- Joins a large bearing and a hollow reducer to the head of a cast column, on one horizontal axis. The bearing carries an X-ray arm.
- Datum: the axis and the column's machined face, outward positive.
- Column: 262 mm bore, 30 mm deep; twelve M10 threads on a 298 mm circle, the first 15° up from the horizontal.
- Bearing: outer ring 330 mm across and 35 mm wide, back face at +15 mm, held by the same M10 screws. Its inner ring turns, out to radius 130 mm.
- Reducer: 206 mm pilot, flange against a face at −30 mm, twelve M8 screws on a 232 mm circle from behind.
- Two end-stop blocks at radius 186 mm, 138.5° up and 150.5° down from the horizontal on the X-ray arm's side, each with two M12 screws 30 mm apart and an 8 mm dowel; 13 kN on a block.
- An encoder reader sits at radius 194 mm, 174° up from the same line, on two M4 screws, with its cable led inward.
- A cover's M4 standoff stands on the back, 188 mm straight above the axis.
- Peak torque 2,400 N m.
- Needed: 300 a year.

If bearing and reducer sat in separate pieces, their errors of centring would add up and brace one against the other. Here both seats are in one aluminium ring, turned in two chuckings. The reducer's seat is cut together with the spigot, and the spigot then locates the ring while the bearing's seat is cut.

- The flange is 416 mm across and 20 mm thick. That lets the stops' M12 screws engage 17 mm and gives them room at radius 186 mm.
- The bearing sits 5 mm deep in the flange, enough to centre it. Behind its inner ring the face is relieved by 2 mm, so that nothing rubs.
- The M10 screws pass straight through into the column, so the bearing's load doesn't hang on aluminium threads.
- The reducer's peak torque puts 2,400 / 0.116 / 12 = 1.7 kN on each M8 screw.

The part in CadQuery (millimetres):

```python
"""Pivot housing. Its axis lies along x at z = 1070, and the column's face at x = -1316; outward is +x, and the X-ray arm's side is +y."""

import math
import cadquery as cq

DOWEL_D = 8
ISO = 1070
PAD_X = -1316
HEAD_X = -1346
FLANGE_X = -1296
BEARING_X0 = -1301
HOUSING_R = 208
SPIGOT_D = 262
BEARING_RACE = 130
BEARING_D = 330
REDUCER_PILOT = 206
SCOOP_Z = 1278
PIVOT_RANGE = (-117, 105)
DOG_R = 186
PIVOT_STOPS = [a + math.copysign(33.5, a) for a in PIVOT_RANGE]  # 33.5 degrees past each end of the arm's travel
READER = 174


def on_axis(x, degrees=0):
    """A workplane across the axis at x, turned about it."""
    return cq.Workplane("YZ", origin=(x, 0, ISO)).transformed(rotate=(0, 0, degrees))


def make_pivot_housing():
    """Carries bearing and reducer on one axis: the reducer's seat is cut with the spigot, by which it is held for the bearing's."""
    r, pilot = SPIGOT_D / 2 - 0.1, REDUCER_PILOT / 2
    flange = FLANGE_X - PAD_X
    housing = (
        cq.Workplane("XY", origin=(0, 0, ISO))
        .polyline([
            (HEAD_X, pilot), (HEAD_X, r - 1), (HEAD_X + 1, r), (PAD_X, r),
            (PAD_X, HOUSING_R), (FLANGE_X, HOUSING_R), (FLANGE_X, BEARING_D / 2 + 1),
            (FLANGE_X - 1, BEARING_D / 2 + 0.03),
            (BEARING_X0, BEARING_D / 2 + 0.03), (BEARING_X0, BEARING_RACE + 4),
            (BEARING_X0 - 2, BEARING_RACE + 4), (BEARING_X0 - 2, pilot),
        ])
        .close()
        .revolve(360, (0, 0, 0), (1, 0, 0))
    )

    # Bearing bolts
    housing = housing.cut(on_axis(PAD_X).polarArray(298 / 2, 15, 360, 12).circle(11 / 2).extrude(flange))

    # Threads at their major diameter: reducer, reader and scoop
    housing = housing.cut(on_axis(HEAD_X).polarArray(232 / 2, 0, 360, 12).circle(8 / 2).extrude(19))
    housing = housing.cut(on_axis(FLANGE_X, READER).pushPoints([(194, -10), (194, 10)]).circle(4 / 2).extrude(-10))
    housing = housing.cut(on_axis(PAD_X).pushPoints([(0, SCOOP_Z - 20 - ISO)]).circle(4 / 2).extrude(10))

    # Pivot stops: two threads and a dowel each
    for angle in PIVOT_STOPS:
        stop = on_axis(FLANGE_X, angle)
        housing = housing.cut(stop.pushPoints([(DOG_R, -15), (DOG_R, 15)]).circle(12 / 2).extrude(-flange))
        housing = housing.cut(stop.pushPoints([(DOG_R, 0)]).circle(DOWEL_D / 2).extrude(-flange))

    # Way for the reader's cable
    return housing.cut(on_axis(FLANGE_X, READER).pushPoints([(177, -40)]).circle(11 / 2).extrude(-flange))


result = make_pivot_housing()
```
